This part carries the X-ray target and its beam-shaping discs on one axis. Six a year. Heights count from its foot.

- Foot: a recess 240.1 across and 2.5 deep, with four M10 threads on a 210 circle, the first at 45° from +x.
- Discs: 109.9 across. The lowest must rest at 89.5; the stack is 93 high and its top also centres the target flange.
- Target flange: 160 across, underside at 172.5, six M8 screws at radius 70, unevenly spaced: at 0, 30, 150, 180, 235 and 305° from +x.
- Beam: a 14° half-angle cone from a point at 196.5.
- Light enters from one side at 53.5, 50 across; the lamp needs two M4 threads at (±32, 100), reachable from above.
- Underneath: a chamber on four M5 screws, 124 circle, the first at 45°, and a mirror holder on two M4 at (±7, -79), whose neck needs a relieved bore edge.
- Surrounding shield: bore 250 up to 82.5, then 170.

It supports about 50 kg in any attitude.

Everything here must share one axis, so I turn the housing from C45 in two chuckings, then drill it in a jig. It is nickel-plated.

The barrel is 160 across, matching the target flange and leaving 5 mm all round in the 170 shield bore. The foot is a flange 240 across and 20 thick, which drops into the recess and takes the four M10 screws.

The bore follows the beam: at the foot the cone is 2 x 196.5 x tan 14° = 98 across, so the bore is 98. From 89.5 upward it opens to 110. That leaves a 6 mm ledge for the disc stack, whose top stands 10 mm out to locate the target flange. A chamfer at the mouth guides the discs in.

The light port is a single 50 mm cross hole. An 8 mm bevel at the foot clears the mirror holder's neck.

The part in CadQuery (millimetres):

```python
"""Beam housing."""

from math import cos, radians, sin
import cadquery as cq

SIDES = (1, -1)
ISO = 1350  # the machine's axis of rotation, above the floor
DATUM = 1300  # above the floor; the heights below count from here, the finished solid from its own foot
AXIS_H = ISO - DATUM
TARGET_H = AXIS_H + 1000
PITCH = {3: 0.5, 4: 0.7, 5: 0.8, 6: 1, 8: 1.25, 10: 1.5, 12: 1.75, 16: 2, 20: 2.5, 24: 3}
CLEAR = {3: 3.4, 4: 4.5, 5: 5.5, 6: 6.6, 8: 9, 10: 11, 12: 13.5, 16: 17.5, 20: 22, 24: 25}
REGISTER = 2.5
HEAD_PLATE_H = 816
HEAD_PLATE_T = 40
HEAD_TOP = HEAD_PLATE_H + HEAD_PLATE_T
HOUSING_FLANGE = (240, 20)
HOUSING_D = 160
BEAM_BORE = 98
FILTER_T = 6
LAYER_D, LAYER_T = 110, 29  # three layers of tungsten alloy pass 0.1 % at 6 MV; the upper one centres the target flange
TARGET_T = 24
TARGET_WEB = 14
HOUSING_FOOT = HEAD_TOP - REGISTER
HOUSING_TOP = TARGET_H - TARGET_T
FILTER_H = TARGET_H - TARGET_WEB - 3 * LAYER_T - FILTER_T
HOUSING_BOLTS, CHAMBER_BOLTS, TARGET_SCREW_R, TARGET_SCREWS = (210, 4), (124, 4), 70, (0, 180, 235, 305, 30, 150)
LAMP_Y = 143  # from the mirror, which lies as far under the target: the light falls as the beam does
MIRROR_H, LIGHT_PORT, LAMP_SCREW = TARGET_H - LAMP_Y, 50, (32, 100)
MIRROR_SCREW = (7, -79)


def pairs(*points):
    """Each point and its mirror image across x = 0."""
    return [(side * x, y) for x, y in points for side in SIDES]


def polar(radius, angle):
    return (radius * cos(radians(angle)), radius * sin(radians(angle)))


def bolt_circle(d, count):
    return [polar(d / 2, 180 / count + 360 * k / count) for k in range(count)]


def tapped(d, depth, points, z=0, up=1):
    """Blind threads, with the core drilled three pitches deeper."""
    core, floor = round(d - PITCH[d], 1) / 2, -depth - 3 * PITCH[d]
    outline = [(0, 0), (d / 2, 0), (d / 2, -depth), (core, -depth), (core, floor), (0, floor - 0.6 * core)]
    tool = (
        cq.Workplane("XZ")
        .polyline([(r, up * h) for r, h in outline])
        .close()
        .revolve(360, (0, 0), (0, 1))
        .val()
    )
    return cq.Workplane("XY", origin=(0, 0, z)).pushPoints(points).eachpoint(lambda loc: tool.moved(loc), True)


def target_screws():
    return [polar(TARGET_SCREW_R, angle) for angle in TARGET_SCREWS]


height, seat = HOUSING_TOP - HOUSING_FOOT, FILTER_H - HOUSING_FOOT

housing = (
    cq.Workplane("XY")
    .circle(HOUSING_FLANGE[0] / 2)
    .extrude(HOUSING_FLANGE[1])
    .faces(">Z")
    .workplane()
    .circle(HOUSING_D / 2)
    .extrude(height - HOUSING_FLANGE[1])
    .faces(">Z")
    .workplane()
    .cboreHole(BEAM_BORE, LAYER_D, height - seat)
)
housing = housing.faces(">Z").edges(cq.selectors.RadiusNthSelector(0)).chamfer(1)
housing = housing.faces("<Z").edges(cq.selectors.RadiusNthSelector(0)).chamfer(8)  # for the mirror's neck

bolt_holes = (
    cq.Workplane("XY")
    .pushPoints(bolt_circle(*HOUSING_BOLTS))
    .circle(CLEAR[10] / 2)
    .extrude(HOUSING_FLANGE[1])
)
light_port = (
    cq.Workplane("XZ", origin=(0, 0, MIRROR_H - HOUSING_FOOT))
    .circle(LIGHT_PORT / 2)
    .extrude(-HOUSING_D / 2)
)

result = (
    housing.cut(bolt_holes)
    .cut(light_port)
    .cut(tapped(8, 20, target_screws(), height))
    .cut(tapped(5, 14, bolt_circle(*CHAMBER_BOLTS), up=-1))
    .cut(tapped(4, 10, pairs(MIRROR_SCREW), up=-1))
    .cut(tapped(4, 10, pairs(LAMP_SCREW), HOUSING_FLANGE[1]))
)
```
